Four of these members tie the front and rear rails of a welded cabinet frame together, two at floor level and two under the roof. The rails are 44.45 mm square tube, and their inner faces stand 681.1 mm apart. Each lower member lies under an electrical box of about 25 kg, which stands on a floor sheet laid on the rails' tops. Of the upper two, one carries a 0.2 kg camera on two M5 screws from below, 6 and 34 mm forward of the member's middle. The other carries a 0.75 kg lamp on M5 screws 310 mm either side of the middle. With 40 cabinets a year, 160 are needed.

With 250 N at mid-span the bending moment is 250·681/4 = 42.6 N m. The rails' own tube, 44.45 mm square with a 3.175 mm wall, sees about 7 MPa from that. A lighter tube would carry it, but this one lies flush with the rails above and below, so the floor rests on both, and it comes from the same bar stock.

The piece is S235, sawn square to 681.1 mm and welded between the rails, then powder-coated with the frame.

All four holes are in the underside: two for the camera and two for the lamp. They are 7 mm across and take M5 rivet nuts, since the closed tube gives no access for a loose nut. Every member gets all four holes, so a single jig and a single part number serve all four places. The camera's pair is off centre, so the welder has to mind which end faces forward.

The part in FreeCAD (millimetres):

```python
"""Cross beam."""

import FreeCAD as App
import Part
from FreeCAD import Vector

RIVET_NUT = {4: (6, 8.5, 4.5, 1), 5: (7, 9.5, 5.5, 1.6), 6: (9, 12, 6.5, 3.4), 8: (11, 13, 8, 5)}  # hole, length as set, length of thread, grams
NUT_HOLE = {m: sizes[0] for m, sizes in RIVET_NUT.items()}


def prism(length, wide, high, radius):
    """A bar centred on the X axis, with its long edges rounded."""
    bar = Part.makeBox(length, wide, high, Vector(-length / 2, -wide / 2, -high / 2))
    long_edges = [e for e in bar.Edges if e.BoundBox.XLength > length / 2]
    return bar.makeFillet(radius, long_edges)


def sawn(shape, length):
    """A length of square or oblong tube (wide along Y, high along Z, wall) about the X axis."""
    wide, high, wall = shape
    outside = prism(length, wide, high, 1.5 * wall)
    # the bore runs out past both ends
    inside = prism(length + 2, wide - 2 * wall, high - 2 * wall, 0.5 * wall)
    return outside.cut(inside)


def drilled(shape, places, d, depth):
    """A hole drilled upwards at each place, from 0.3 below it to 0.3 past the depth."""
    tools = [Part.makeCylinder(d / 2, depth + 0.6, p - Vector(0, 0, 0.3)) for p in places]
    return shape.cut(tools)


DEPTH = 770
TUBE, TUBE_WALL = 44.45, 3.175
FRAME_TUBE = (TUBE, TUBE, TUBE_WALL)
INSIDE_Y = DEPTH / 2 - TUBE
CAMERA_SCREWS, LIGHT_SCREWS = (-34, -6), (-310, 310)

beam = sawn(FRAME_TUBE, 2 * INSIDE_Y)
beam = drilled(beam, [Vector(y, 0, -TUBE / 2) for y in CAMERA_SCREWS + LIGHT_SCREWS], NUT_HOLE[5], TUBE_WALL)

result = beam
Part.show(result)
```
